- The lid of a motor controller on a drone's arm. It keeps water out and carries the heat away.
- Datum: the middle of the saddle that it seats on is x = y = 0; the seat is z = 30, and z points outward.
- Board: 118 x 58 mm, top at z = 34.6, screws at x = ±54, y = ±24.
- Transistors: under a soft thermal pad, 46 x 20 mm, centred on (9, 8.5), top at z = 36.1. They stand in rows at y = 2 and y = 15.
- Saddle: 72 mm wide at the seat, with 6.8 mm screw wells open upward at x = ±34, y = 30.5. A screw hole in each well's floor leads to the outside.
- Socket: fills an opening 39 mm wide and 16 mm high at the +x end.
- Lamp lens: 15 x 61 mm, on top at x = -54.
- A cover reaches over the case beyond x = 46, with its inside at z = 54.5.
- Seal: silicone at the rim, the lens and the socket.
- Heat: about 20 W. Rotor downwash blows along y.
- 240,000 a year.

Twenty watts in a sealed box need a metal path to the air, so a plastic lid is out. Die-cast A380 gives walls, fins and contact ribs in one shot, and the shape needs no machining.

Two ribs, about 43 x 4.5 mm at their tips, come down from the roof over the two transistor rows and press the pad at z = 36.1. Above them stand 14 fins, 8 mm high and 61 mm long, running along y with the downwash. They add about 13,700 mm² of surface. They begin beside the lens and end at x = 38, because the outer cover would foul them further on.

The walls are 1.8 mm and the roof 2 mm. Four bosses reach down to the board, so the same screws hold lid and board. A 2 mm flange widens the rim to 71.8 mm and covers the saddle's screw wells. With silicone only at the rim, the lens and the socket, six screws would let water in: the lid's four holes run through the roof to the board, and the two wells open into the box, 4 mm inside its wall. So silicone also goes under the four lid screws' heads, and over the two saddle screws' heads down in their wells. The wells get theirs before the board is fitted, because the board overhangs them by 2 mm.

The socket's notch leans 3° and runs out at the rim, so no slide is needed. A 7 x 30 mm window lets the lamp shine through.

CAD program (FreeCAD, mm):

```python
"""Controller case."""

from math import radians, tan

import FreeCAD as App
import Part
from FreeCAD import Vector

ESC_L = 126
ESC_W = 66
ESC_SEAT = 30
ESC_TOP = 50
ESC_FIN = 8
ESC_BOARD_Z = 33
ESC_SCREWS = [(x, y) for x in (-54, 54) for y in (-24, 24)]
LENS_X = -54
PCB_T = 1.6
SHUT_OFF = 3


def rect(length, width, z, x=0, y=0, r=0):
    """A rectangle with its corners rounded."""
    corners = ((1, 1), (-1, 1), (-1, -1), (1, -1))
    if not r:
        points = [Vector(x + a * length / 2, y + b * width / 2, z) for a, b in corners]
        return Part.makePolygon(points + points[:1])
    arcs = []
    for i, (a, b) in enumerate(corners):
        center = Vector(x + a * (length / 2 - r), y + b * (width / 2 - r), z)
        circle = Part.Circle(center, Vector(0, 0, 1), r)
        arcs.append(Part.Arc(circle, radians(90 * i), radians(90 * (i + 1))))
    edges = []
    for arc, following in zip(arcs, arcs[1:] + arcs[:1]):
        edges.append(arc.toShape())
        edges.append(Part.LineSegment(arc.EndPoint, following.StartPoint).toShape())
    return Part.Wire(edges)


def prism(length, width, z, h, draft, x=0, y=0, r=0):
    """Extrudes a rectangle from z by h (downward if negative), narrowing by the draft."""
    inset = abs(h) * tan(radians(draft))
    base = rect(length, width, z, x, y, r)
    end = rect(length - 2 * inset, width - 2 * inset, z + h, x, y, r - inset if r else 0)
    return Part.makeLoft([base, end], True, True)


def post(d, z, h, draft, at):
    """Round bosses or cored holes, d across at z, narrowing over h (downward if negative)."""
    tip = d / 2 - abs(h) * tan(radians(draft))
    return [Part.makeCone(d / 2, tip, abs(h), Vector(x, y, z), Vector(0, 0, 1 if h > 0 else -1)) for x, y in at]


ESC_NOTCH = (39, 16)
PHASE_X = (-6, 9, 24)
SWITCH_ROWS = (15, 2)
PAD_SIZE = (46, 20, 1.5)
HEAT_RIB_Z = ESC_BOARD_Z + PCB_T + PAD_SIZE[2]


def controller_body():
    body = prism(ESC_L, ESC_W, ESC_SEAT, ESC_TOP - ESC_SEAT, 1.5, r=5)
    top_edges = [e for e in body.Edges if e.CenterOfMass.z > ESC_TOP - 0.01]
    return body.makeChamfer(1.2, top_edges)


def socket_notch():
    return prism(40, ESC_NOTCH[0], ESC_SEAT, ESC_NOTCH[1], SHUT_OFF, x=ESC_L / 2 + 16)


height = ESC_TOP - ESC_SEAT
case = controller_body()
rim = prism(ESC_L - 16, ESC_W + 5.8, ESC_SEAT, 2, 1.5, r=2)  # the rim reaches over the saddle's screw wells
case = case.fuse(rim).removeSplitter()
case = case.cut(prism(ESC_L - 3.6, ESC_W - 3.6, ESC_SEAT, height - 2, 1.5, r=3.2))
case = case.cut(socket_notch())

fins = [prism(2.4, ESC_W - 5, ESC_TOP, ESC_FIN, 2.5, x=x) for x in range(-41, 40, 6)]
case = case.fuse(fins).removeSplitter()
ribs = [prism(44, 5.4, ESC_TOP - 1.5, HEAT_RIB_Z - ESC_TOP + 1.5, 2, x=PHASE_X[1], y=y) for y in SWITCH_ROWS]
case = case.fuse(ribs).removeSplitter()
posts = post(8, ESC_TOP - 1.5, ESC_BOARD_Z + PCB_T - ESC_TOP + 1.5, 1.5, at=ESC_SCREWS)
case = case.fuse(posts).removeSplitter()
case = case.cut(post(3.9, ESC_TOP, -height, 1, at=ESC_SCREWS))  # silicone under the screws' heads keeps water out of these
case = case.cut(prism(7, 30, ESC_TOP, -3, 3, x=LENS_X, r=2))

result = case.removeSplitter()
Part.show(result)
```
